In a vacuum robot's brush drive, this gear passes power from an acetal pinion to an acetal output gear and turns at about 750 rpm on a fixed 2 mm steel pin. From that pin, the pinion (12 teeth, module 0.6, profile shift +0.3) lies 15.6 mm to one side and the output gear (24 teeth, same module and shift) 19.2 mm to the other, in line; thrust faces on the pin are 5.3 mm apart, and both mating gears cover the 4.4 mm that begin 0.5 mm from the lower face. The teeth carry 7 N in normal running and 21 N in a jam, with grease and a little dust in the case; 300,000 a year.

The centre distances fix the tooth count: 2 × 15.6 / 0.6 − 12 = 40, and the other mesh agrees. Both neighbours have a shift of +0.3, so this gear takes −0.3 and keeps the standard distances. Nylon is chosen because both partners are acetal, and unlike plastics wear less on each other.

The teeth are 4 mm wide. A jam loads them with 21 / (4 × 0.6 × 0.35) = 25 MPa, which nylon takes for a short time. With the gears in line, both tooth forces push the same way on the pin: 14 N over 2 × 4.9 mm is 1.4 MPa in normal running, low enough for a greased plain bore of 2.15 mm.

The hub is 4.9 mm long, which leaves 0.4 mm of end play. A ring-shaped recess 1.8 mm deep thins the web to 2.2 mm, so that web and rim cool evenly in the mould and the teeth stay round.

The part in FreeCAD (millimetres):

```python
"""Idler gear, about its pin's axis; the lower thrust face lies at z = 8.3."""

import math
import FreeCAD as App
import Part
from FreeCAD import Vector


def polar(r, degrees):
    return Vector(r * math.cos(math.radians(degrees)), r * math.sin(math.radians(degrees)), 0)


STAGES = ((0.5, 12, 48), (0.6, 12, 52), (0.8, 12, 42))
IDLER_TEETH = 40
SHIFT = 0.3
BACKLASH = 0.14
PIN_D = 2


def teeth(module, count, shift, turn=0):
    """Involute teeth of 20 degrees; with turn 0 a tooth points along x, with 0.5 a gap."""
    pitch, pressure = module * count / 2, math.radians(20)
    base, tip, root = pitch * math.cos(pressure), pitch + module * (0.95 + shift), pitch - module * (1.25 - shift)
    thick = module * (math.pi / 2 + 2 * shift * math.tan(pressure)) - BACKLASH / 2
    involute = lambda a: math.tan(a) - a
    half = lambda r: math.degrees(thick / 2 / pitch + involute(pressure) - involute(math.acos(min(1, base / r))))
    flank, step = [root, (root + tip) / 2, tip], 360 / count
    edges = []
    for k in range(count):
        middle = (k + turn) * step
        rise = [polar(r, middle - half(r)) for r in flank]
        fall = [polar(r, middle + half(r)) for r in reversed(flank)]
        edges += [
            Part.Arc(*rise).toShape(),
            Part.makeLine(rise[2], fall[0]),
            Part.Arc(*fall).toShape(),
            Part.makeLine(fall[2], polar(root, middle + step - half(root))),
        ]
    return Part.Face(Part.Wire(edges))


gear = teeth(STAGES[1][0], IDLER_TEETH, -SHIFT, 0.5).extrude(Vector(0, 0, 4))
gear.translate(Vector(0, 0, 9))
gear = gear.multiFuse([
    Part.makeCylinder(7.6 / 2, 0.5, Vector(0, 0, 8.5)),
    Part.makeCylinder(4.6 / 2, 0.4, Vector(0, 0, 13)),
]).removeSplitter()

groove = Part.makeCone(8.8, 9, 1.8, Vector(0, 0, 11.2)).cut(Part.makeCone(3.2, 3, 1.8, Vector(0, 0, 11.2)))
gear = gear.cut(groove)
gear = gear.cut(Part.makeCylinder((PIN_D + 0.15) / 2, 6, Vector(0, 0, 8)))

result = gear
Part.show(result)
```
